Design the hand lever that locks a folding drone arm open. It turns through 83 degrees on a 5 mm pin between two fixed ears 42 mm apart. With that pin as origin and the lever shut, a 5 mm latch pin on the arm stands at 34 mm along and 2 mm across, between lugs with 15 mm of clear space, which reach from the arm's wall, at 9.9 mm across, down to -5.1 mm. A sprung 3 mm plunger, parallel to the pins, comes through one lug at 50 and 1 mm, and its tip stands 4.2 mm from the middle plane between the lugs. It can be pushed back 4 mm, and must ride up and drop in by itself as the lever shuts.

The lever has to pull the arm tight against a stop screw, which is adjusted to take up the play, and then hold 650 N along its length. It also carries a 5 x 2 mm magnet facing a sensor on the arm, at 22.5 mm along and on the side where the latch pin enters; the magnet's face lies at 6 mm across, 1.5 mm from the sensor. Pesticide mist, gloved hands, 40,000 a year.

The shape mixes a hub, a hook, a ramp and a grip, and 40,000 a year pay for a die, so I cast it in A380 and drill only the holes for the pivot pin and the plunger.

The hook is 10 mm thick and fits between the lugs. The far flank of its notch slopes by 0.8 mm, which draws the latch pin in as the lever shuts. Under the notch 8.9 mm of metal remains, and the grip widens its lower part to 22 mm. With 650 N acting about 8 mm off its middle, that section sees about 37 MPa.

The load passes 2 mm beside the pivot and tries to open the lever with 1.3 N·m. The plunger takes that: a 30 degree ramp lifts it, and it drops into a 3.8 mm hole.

The hub fills the ears with 0.3 mm to spare on each side, so the lever can't tilt. The grip is 22 mm wide and ends 88 mm from the pivot. The magnet sits in a 5.1 mm pocket, cored by a slide.

CAD program (CadQuery, mm):

```python
"""Lock lever."""

import math
import cadquery as cq

ROOT_GAP = 42
LEVER_L = 88
LEVER_HUB_D = 14
PIN_D = 5
LATCH_AT = (34, 2)
CATCH_AT = (50, 1)
BARB_TOP = 6.7
BARB_RAMP = 30
LOCK_MAGNET_AT = (22.5, 6)


def disc(d):
    return cq.Wire.makeCircle(d / 2, cq.Vector(0, 0, 0), cq.Vector(0, 0, 1))


def outline(corners):
    """A polygon of corners (x, y) or (x, y, radius)."""
    face = cq.Face.makeFromWires(cq.Wire.makePolygon([cq.Vector(*c[:2]) for c in corners], close=True))
    for x, y, r in (c for c in corners if len(c) > 2):
        corner = min(face.Vertices(), key=lambda v: (v.Center() - cq.Vector(x, y)).Length)
        face = face.fillet2D(r, [corner])
    return face.outerWire()


def pad_both(wire, half, draft):
    """Extrudes an outline to both sides of its plane, which is the parting, narrowing by the draft."""
    top = wire.offset2D(-half * math.tan(math.radians(draft)), "intersection")[0].moved(cq.Location((0, 0, half)))
    return cq.Workplane(obj=cq.Solid.makeLoft([wire, top], True)).mirror("XY", union=True)


def lock_lever_casting():
    """The far flank of its notch is a ramp that draws the latch pin, and with it the arm, against the stop screw.
    As it shuts, a barb lifts the plunger of the catch and lets it drop into the hole."""
    x, y = LATCH_AT
    crest, toe = 2.6, 7.8
    low = BARB_TOP - (toe - crest) * math.tan(math.radians(BARB_RAMP))
    ramps = (
        cq.Workplane("YZ")
        .polyline([(-6, BARB_TOP), (crest, BARB_TOP), (toe, low), (toe, -low), (crest, -BARB_TOP), (-6, -BARB_TOP)])
        .close()
        .extrude(6, both=True)
    )
    catch_barb = pad_both(
        outline([(-4.5, -4.5, 2.5), (4.5, -4.5, 2.5), (4.5, toe, 2.5), (-4.5, toe, 2.5)]), BARB_TOP, 1
    ).intersect(ramps)
    notch = [(x + 3.3, 8, 1), (x + PIN_D / 2, y), (x + PIN_D / 2, y - PIN_D / 2, 2), (x - 2.7, y - PIN_D / 2, 2), (x - 4.5, 6, 1)]
    arm = pad_both(outline([(0, 6), (0, -6), (18, -8), (LEVER_L - 20, -8), (LEVER_L - 4, -3), (60, 8, 4), (x + 8, 7), (x + 8, -4), (x - 8, -4), (x - 8, 5)]), 2.2, 1)
    hook = pad_both(outline([(x - 17, 6, 2), (x - 17, -8), (x + 14, -8), (x + 14, 8, 3), *notch]), 5, 1)
    grip = pad_both(outline([(14, -6.4), (18, -9.4), (LEVER_L - 20, -9.4, 12), (LEVER_L, -3.4, 1), (LEVER_L - 1, -0.6, 1), (LEVER_L - 20.4, -6.4, 9)]), 11, 1)
    hub = pad_both(disc(LEVER_HUB_D), ROOT_GAP / 2 - 0.3, 1)
    magnet = (
        cq.Workplane("XZ", origin=(LOCK_MAGNET_AT[0], LOCK_MAGNET_AT[1] - 2, 0))
        .circle(5.1 / 2)
        .extrude(-4)
    )
    return (
        arm.union(hook)
        .union(grip)
        .union(hub)
        .union(catch_barb.translate((*CATCH_AT, 0)))
        .cut(magnet)
    )


blank = lock_lever_casting()
pivot_hole = cq.Workplane("XY").circle((PIN_D + 0.1) / 2).extrude(ROOT_GAP / 2, both=True)
catch_hole = cq.Workplane("XY").center(*CATCH_AT).circle(3.8 / 2).extrude(BARB_TOP + 1, both=True)

result = blank.cut(pivot_hole).cut(catch_hole)
```
